We need a holder that keeps the filter in the lid of a robot vacuum's dust bin and lets the owner take it out by hand.

Measure from the middle of the lid's filter frame, z up from its lower edge. The frame is 94 by 40 mm outside and opens downward with a pocket 9.5 mm deep. The filter, 90 by 36 mm, lies between two foams; the loose stack is 10.5 mm high and must be held flush with the frame's edge. At each short end a ledge 12 mm wide stands out to x 47.8, with its flat top at z 9.2 and a sloping underside. The bin's front wall is 22 mm from the middle.

Dusty air rises through the filter, so leave at least 70 % of its face open. While the dock empties the bin, the flow can reverse: allow 3 kPa, or 10 N downward, and 15 kPa, or 49 N, if the robot's inlet is blocked. Yearly quantity 50,000.

A shallow ABS tray that snaps over the two ledges needs no loose parts. Its floor is 4 mm thick and closes on the frame's edge, which squeezes the foams by the required 1 mm. Along the outer 1.6 mm of both long sides the floor is only 1.4 mm thick, to clear the flap on the bin's inlet. A rim 7 mm high stiffens the tray and locates it round the frame; it ends 1.2 mm below the lid's air spout. At 42.6 mm overall it stays 0.7 mm clear of the bin's wall.

Three windows of 27 by 32 mm open 80 % of the filter's face. A rim of 1.5 mm on a floor of 1.4 mm is too weak. Under 10 N each long side then carries 5 x 94 / 8 = 59 N mm, about 25 MPa in the rim, and sags by 5 x 5 x 94³ / (384 x 2200 x 4.5) = 5.5 mm, so the foams lose their 1 mm of squeeze and the filter is not held flush. The 49 N of a blocked inlet causes about 120 MPa and breaks it.

With the 7 mm rim and the 4 mm floor, 49 N sags the long sides by 5 x 24.5 x 94³ / (384 x 2200 x 198) = 0.6 mm and the ends by 12.25 x 14³ / (3 x 2200 x 24) = 0.2 mm. The hooks' play of 0.1 mm makes it 0.9 mm, less than the foams' 1 mm: met. Under 10 N it is about 0.3 mm in all: met. The ends are weakest at the openings under the hooks, where 49 N causes 12.25 x 14 / 12 = 14 MPa. The long sides bear 24.5 x 94 / 8 x 7.2 / 198 = 10 MPa, and each bar between the windows 16 x 37 / 8 / 6.7 = 11 MPa.

A hook 10 mm wide rises at each end and catches its ledge by 0.6 mm. It is 1.35 mm thick at the root and 9.3 long, so snapping over strains it by 1.5 x 1.35 x 0.6 / 9.3² = 1.4 %, more than the 1.1 % or so that ABS stands repeatedly: to be tested. Openings under the hooks let the mould form their barbs without slides.

The part in CadQuery (millimetres):

```python
"""Filter clamp, drawn where it sits in the robot: the brief's datum lies at x 0, y 109, z 45.8."""

import math

import cadquery as cq

DRAFT = 0.6
FILTER = (90, 36, 7)
FILTER_AT = (109, 45.8)
FILTER_CATCH = (47.8, 55)
RIM, EDGE, FLOOR = 7, 1.4, 4  # height of the rim, and thickness of the floor along its long edges and elsewhere

(y, foot), (x, z) = FILTER_AT, FILTER_CATCH


def pad(w, h, z0, z1, draft=DRAFT):
    """A w by h block about the filter's centre, from z0 to z1; it narrows on the way by the draft."""
    if draft < 0:
        grow = 2 * abs(z1 - z0) * math.tan(math.radians(-draft))
        return pad(w + grow, h + grow, z1, z0, -draft)
    return cq.Workplane("XY", origin=(0, y, z0)).rect(w, h).extrude(z1 - z0, taper=draft)


def filter_frame(grow):
    return FILTER[0] + 2 * grow, FILTER[1] + 2 * grow


length, width = filter_frame(3.3)
ears = (2 * (x + 1.7), 2 * 8.2)

clamp = pad(length, width, foot - EDGE, foot, 0).union(pad(*ears, foot - EDGE, foot, 0))

# the thin edges clear the inlet flap
clamp = clamp.union(
    pad(length, 2 * 19.7, foot - EDGE, foot - FLOOR).union(pad(*ears, foot - EDGE, foot - FLOOR))
)

# rim, open at the hooks
rim = (
    pad(length, width, foot, foot + RIM)
    .cut(pad(*filter_frame(2.15), foot, foot + RIM, -DRAFT))
    .cut(pad(120, 2 * 6.6, foot, foot + RIM, -DRAFT))
)
clamp = clamp.union(rim)

# hooks
hook = (
    cq.Workplane("XZ", origin=(0, y, 0))
    .polyline([
        (x + 0.35, foot),
        (x + 1.7, foot),
        (x + 1.35, z + 2.4),
        (x + 0.3, z + 2.4),
        (x - 0.6, z + 0.6),
        (x - 0.6, z + 0.1),
        (x + 0.15, z + 0.1),
    ])
    .close()
    .extrude(6, both=True)
    .intersect(pad(120, 10, foot, z + 3, 1))
)
clamp = clamp.union(hook).union(hook.mirror("YZ"))

# slots under the hooks
slot = pad(1.95, 10, foot, foot - FLOOR, -DRAFT).translate((x - 0.625, 0, 0))
clamp = clamp.cut(slot).cut(slot.mirror("YZ"))

# windows
windows = (
    cq.Sketch()
    .rarray(FILTER[0] / 3 - 0.5, 1, 3, 1)
    .rect(FILTER[0] / 3 - 3, FILTER[1] - 4)
    .reset()
    .vertices()
    .fillet(1.5)
)
clamp = clamp.cut(
    cq.Workplane("XY", origin=(0, y, foot - FLOOR)).placeSketch(windows).extrude(FLOOR, taper=DRAFT)
)

result = clamp
```
